We need the housing of a robot arm's middle joint, which also starts the next link. z runs along the joint's axis.

- Bearing: outer ring 55 mm, back face at z = 17; the housing presses on it.
- Seal ring, 74 mm outside, with the bearing in its 55 mm bore, which also takes the housing's spigot: face at z = 20.15, with twelve M3 threads on 62 mm; a 1 mm rubber gasket lies on it.
- Gearbox: its cup needs 53.3 mm clear. Its fixed gear, 70 mm outside, seats at z = 41.4 on the same twelve screws.
- Motor, brake and electronics: 70 mm clear, up to a cap at z = 111.
- Link: a collar of 54.1 mm bore grips 32 mm, bonded and held by four M4 screws on the diagonals, 13 mm from the stub's end. Its axis crosses at z = 62, 30 mm beside the joint's, and the stub ends 76 mm out. Cables need a 24 mm way in.
- One M16 × 1.5 conduit fitting, sealing on a 24 mm face, 20 mm out on the link's far side.

Torque: 120 N m peak. Gas-tight, outdoors, 20 a year.

Barrel and link stub cross off-centre, so this is a block of 6061-T6 milled in one piece. A welded joint would pull the bearing and gear seats out of line.

The barrel is 74 mm outside, flush with the ring, which leaves 2 mm round the 70 mm bore. That thin part encloses the motor and helps to carry the link, whose stub joins the barrel from z = 35 to 89. Even alone it takes 120 N m with 7 MPa of shear. The torque enters lower down, where the gear is screwed to a thick shoulder. Twelve 3.4 mm holes run through it, so one set of screws clamps gear, housing and ring.

Nearly all their preload lands on the bearing through a spigot 55 mm outside and 47 inside. A 45 degree cone joins that spigot to the shoulder. The neck between the cone and the spigot's outer corner is still only 1.6 mm thick, so tighten the screws to 3 kN each and no more. Their 36 kN then cross its 280 mm² at 45 degrees, an equivalent stress of 180 MPa against the 240 at which 6061-T6 yields; at 4 kN each it would yield. Wipe all grease off the gear and its seat first: with a friction of 0.15 on the 31 mm radius, 36 kN hold the gear to 167 N m, against the 120 needed, but on greasy faces, at 0.1, only to 112.

The stub is 54 mm with a ball end, blended into the barrel by 5.5 mm. Its bore is 40 mm, then 24 for the cables. For the conduit I cut a flat 3 mm deep into the round stub. At that depth the flat is 24.7 mm wide, just enough for the seal.

The model, in build123d:

```python
"""Fold housing. An elbow housing with an entry for the gas detector's cable."""

from dataclasses import dataclass
from math import radians, tan
from build123d import *

PITCH = {3: 0.5, 4: 0.7, 5: 0.8, 6: 1.0, 8: 1.25, 16: 1.5}  # M16 is the gland thread, EN 60423
CLEAR = {3: 3.4, 4: 4.5, 5: 5.5, 6: 6.6, 8: 9}
LEAD_IN = 0.5
SLIP = 0.04  # comes off every pilot and spigot
GLAND = 16
SPOT_FACE = 24  # under a fitting that seals on a round wall


@dataclass(frozen=True)
class JointSize:
    """A joint drive. z runs from the output face into the housing."""
    name: str
    barrel: float
    ring: float  # the housing's flange face, which the squeezed gasket parts from the seal ring
    bearing: tuple  # crossed rollers: bore, outside, width, rollers' circle, roller
    seal: tuple  # bore and outside, which are also the bearing's shoulders
    spline: tuple  # circular spline: outside, width, bolt circle
    cup: tuple  # flexspline: pitch circle, depth, boss, bore, bolt circle
    cup_screws: tuple  # size, length, count; in class 12.9 their friction on greasy faces carries 187 and 66 N m
    cup_pins: tuple  # diameter and circle of four hardened pins, which carry 427 and 177 N m more at a shear of 500 MPa
    screw: int  # of the circular spline
    motor: tuple  # stator outside, stator bore, rotor bore
    stub: tuple  # the link's stub: offset from the axis, place along it, centre of its ball end, its other end
    way: float  # the cable's bore from the stub into the barrel
    loop: float  # the radius of the trunk's sockets, in the gap round the motor
    haunch: float  # the cup's room ends this far above the boss, in a 45 degree cone that joins the spigot to the barrel

    @property
    def cup_room(self):
        return self.cup[0] + 2.5

    @property
    def washer(self):
        return BEARING_AT + self.bearing[2]

    @property
    def boss(self):
        return self.washer + WASHER_T

    @property
    def seat(self):
        return self.boss + self.cup[1]

    @property
    def top(self):
        return self.seat + self.spline[1]

    @property
    def end(self):
        return round(self.top + SLEEVE_END + self.loop / 2 + 4)

    @property
    def lead(self):
        return self.motor[0] / 2 - 4


BIG = JointSize("Shoulder", 100, 32, (50, 80, 13, 64.3, 4.9), (58, 72), (85, 10, 75), (63.5, 21.8, 40, 20, 30), (6, 20, 8), (4, 34), 4, (60, 43, 33), (48, 86, -12, 102), 40, 38, 0)
SMALL = JointSize("Elbow", 74, 21, (30, 55, 10, 42.1, 3.8), (37, 47), (70, 7.5, 62), (50.8, 21.4, 32, 16, 24), (4, 20, 8), (3, 25), 3, (50, 35, 26), (30, 62, -3, 76), 24, 31, 2.5)
BEARING_AT = 7
WASHER_T = 3
SLEEVE_END = 42.5
RING_PCD = 90
STUB_D, BLEND = 54, 5.5
COLLAR_GRIP = 32
FLIP = Rot(180, 0, 0)
DIAGONALS = (45, 135, 225, 315)


def facing(origin, normal, x_dir=None):
    """A place whose z points out of a face."""
    return Plane(origin, x_dir=x_dir, z_dir=normal).location


def circle_of(pcd, angles, z=0, under=False, start=0):
    """Places on a bolt circle; angles is a count or a list."""
    angles = [start + 360 * k / angles for k in range(angles)] if isinstance(angles, int) else angles
    return [Rot(0, 0, a) * Pos(pcd / 2, 0, z) * (FLIP if under else Pos()) for a in angles]


def around(d, z, angles=DIAGONALS):
    """Places that look radially out of a diameter."""
    return [Rot(0, 0, a) * Pos(d / 2, 0, z) * Rot(0, 90, 0) for a in angles]


def within(frame, places):
    return [frame * place for place in places]


def revolved(outline):
    """The solid of an outline of (radius, z) about Z."""
    with BuildPart(mode=Mode.PRIVATE) as solid:
        with BuildSketch(Plane.XZ):
            with BuildLine():
                Polyline(*outline, close=True)
            make_face()
        revolve(axis=Axis.Z)
    return solid.part


def cut(places, outline):
    tool = revolved([(0, outline[0][1]), *outline] + ([(0, outline[-1][1])] if outline[-1][0] else []))
    with Locations(*places):
        add(tool, mode=Mode.SUBTRACT)


def drill(places, d, depth):
    cut(places, [(d / 2, 0.5), (d / 2, -depth)])


def tap(places, m, depth):
    """Blind tapped holes, drilled three pitches deeper."""
    core, end = (m - PITCH[m]) / 2, depth + 3 * PITCH[m]
    cut(places, [(m / 2, 0.5), (m / 2, -depth), (core, -depth), (core, -end), (0, -end - core / tan(radians(59)))])


def spot_face(places):
    cut(places, [(SPOT_FACE / 2, 8), (SPOT_FACE / 2, 0)])


def bore(places, *steps):
    """A stepped bore of (diameter, depth), with a lead-in at its mouth."""
    outline, z = [(steps[0][0] / 2 + LEAD_IN, 0)], -LEAD_IN
    for d, depth in steps:
        outline += [(d / 2, z), (d / 2, -depth)]
        z = -depth
    cut(places, list(dict.fromkeys(outline)))


def turned(start, outside, inside=(), edge=LEAD_IN, at=Pos()):
    """Adds a turned body with its edges broken. A step is (diameter, z at its end); a taper is (diameter, diameter, z)."""
    def side(steps):
        z, points = start, []
        for *d, end in steps:
            points += [(d[0] / 2, z), (d[-1] / 2, end)]
            z = end
        return points

    points = [Vector(p) for p in dict.fromkeys(side(outside) + side(inside or [(0, outside[-1][-1])])[::-1])]
    outline = []
    for a, b, c in zip(points[-1:] + points, points, points[1:] + points[:1]):
        coming, going = (b - a).normalized(), (c - b).normalized()
        size = round(min(edge, 0.3 * (b - a).length, 0.3 * (c - b).length), 1)
        outline += [b - coming * size, b + going * size] if size and b.X and coming.cross(going).Z > 0.9 else [b]
    add(at * revolved([(p.X, p.Y) for p in outline]))


def case_screws(j, z):
    return circle_of(j.spline[2], 12, z, start=15)


def ring_screws(z):
    return circle_of(RING_PCD, 16, z, under=True)


def housing_holes(j):
    """A large housing is tapped from both sides; a small one is clamped between spline and ring."""
    if j is BIG:
        tap(case_screws(j, j.seat), j.screw, 8)
        tap(ring_screws(j.ring), 3, 8)
    else:
        drill(case_screws(j, j.seat), CLEAR[j.screw], j.seat - j.ring)


def joint_housing(j):
    """A barrel with the link's ball-ended stub blended into its side."""
    offset, along, ball, end = j.stub
    stub_axis = facing((0, offset, along), (1, 0, 0), (0, 1, 0))
    with BuildPart() as housing:
        turned(j.washer, [(j.bearing[1] - SLIP, j.ring), (j.barrel, j.end)], at=Rot(0, 0, -90))
        with BuildSketch(Plane((0, offset, along))):
            with BuildLine():
                nose = CenterArc((ball, 0), STUB_D / 2, 90, 90)
                Polyline(nose @ 1, (end, 0), (end, STUB_D / 2 - LEAD_IN), (end - LEAD_IN, STUB_D / 2), nose @ 0)
            make_face()
        revolve(axis=Axis((0, offset, along), (1, 0, 0)))
        fillet(housing.edges().filter_by(GeomType.BSPLINE), BLEND)
        bore([Pos(0, 0, j.end)], (j.spline[0], j.end - j.seat), (j.cup_room, j.end - j.boss - j.haunch))
        if j.haunch:
            cut([Pos(0, 0, j.boss + j.haunch)], [(j.cup_room / 2, 0), (j.seal[1] / 2, (j.seal[1] - j.cup_room) / 2)])
        bore([Pos(0, 0, j.washer) * FLIP], (j.seal[1], WASHER_T))
        housing_holes(j)
        bore([stub_axis * Pos(0, 0, end)], (40, COLLAR_GRIP), (j.way, end - 4))
        drill(within(stub_axis, around(STUB_D, end - 13)), 4, 8)
    return housing.part


FOLD_PORT_SUNK = 3
FOLD_PORT = facing((20, SMALL.stub[0] + STUB_D / 2 - FOLD_PORT_SUNK, SMALL.stub[1]), (0, 1, 0), (1, 0, 0))

with BuildPart() as housing:
    add(joint_housing(SMALL))
    spot_face([FOLD_PORT])
    drill([FOLD_PORT], GLAND, 18)

result = housing.part
```
